This beam carries a front wheel of a small rover. It joins the suspension's rocker to the corner that steers the wheel.

- Each end stands in a socket for a 15 mm square section, 31 mm deep. The bottoms of the two sockets are 182.6 mm apart.
- M3 screws come through the sockets 11.5 and 24 mm from each end of the beam, from above and from one side. They reach 4 mm past the socket wall. The right and left rockers have their side screws on opposite sides, and we want one beam for both.
- The wheel pushes up with 38 N in a bump and sideways with 23 N. Both act at the ground, 198 mm ahead of the beam's rear end, measured level, and 206 mm below it.
- The beam slopes about 14°.
- 40 a year; light weight counts, as one person carries the rover.

The sockets fix the outside, so what remains is the section inside, the thread and the length. I choose square tube in aluminium 6063 with a 3 mm wall. That wall holds one diameter of M3 thread, so the screws need no nuts inside a closed tube. A thinner wall would need inserts; a solid bar would weigh over half as much again.

The worst section is at the second hole from the rear, where the lever is about 175 mm. With the holes taken off, the bump gives 38 × 175 / 415 = 16 MPa. The sideways push acts 200 mm lower, so along the sloping beam its lever is 175 × cos 14° + 200 × sin 14° = 218 mm, and it gives 23 × 218 / 400 = 12.5 MPa. It also twists the beam, on a lever of 200 × cos 14° - 175 × sin 14° = 152 mm: 23 × 152 / (2 × 12² × 3) = 4 MPa of shear. All together that is far below yield.

The tube is sawn to 182 mm, a little short of the sockets' bottoms, so that the screws and not the ends decide how it sits. Holes are drilled and tapped in a jig in the top and in both sides, at 11.5 and 24 mm from each end. One beam then fits right and left.

The part in OpenSCAD (millimetres):

```openscad
// Front beam.

$fn = 96;

BEAM = 15;
TUBE_WALL = 3;                         // the wall holds one diameter of M3 thread
HALF = BEAM / 2;
FRONT_BEAM_L = 182;
PAIR_PITCH = 12.5;
END_HOLES = [11.5, 11.5 + PAIR_PITCH]; // from a beam's end
eps = 0.01;

// M3 holes of a square tube, through the walls that face +Z, +Y and -Y
module tube_holes(length) {
    for (turn = [0, -90, 90], s = END_HOLES, x = [s, length - s])
        rotate([turn, 0, 0])
            translate([x, 0, HALF - TUBE_WALL - eps])
                cylinder(d = 3, h = TUBE_WALL + 2 * eps);
}

module square_tube(length) {
    difference() {
        rotate([90, 0, 90])
            linear_extrude(height = length)
                difference() {
                    square(BEAM, center = true);
                    square(BEAM - 2 * TUBE_WALL, center = true);
                }
        tube_holes(length);
    }
}

square_tube(FRONT_BEAM_L);
```
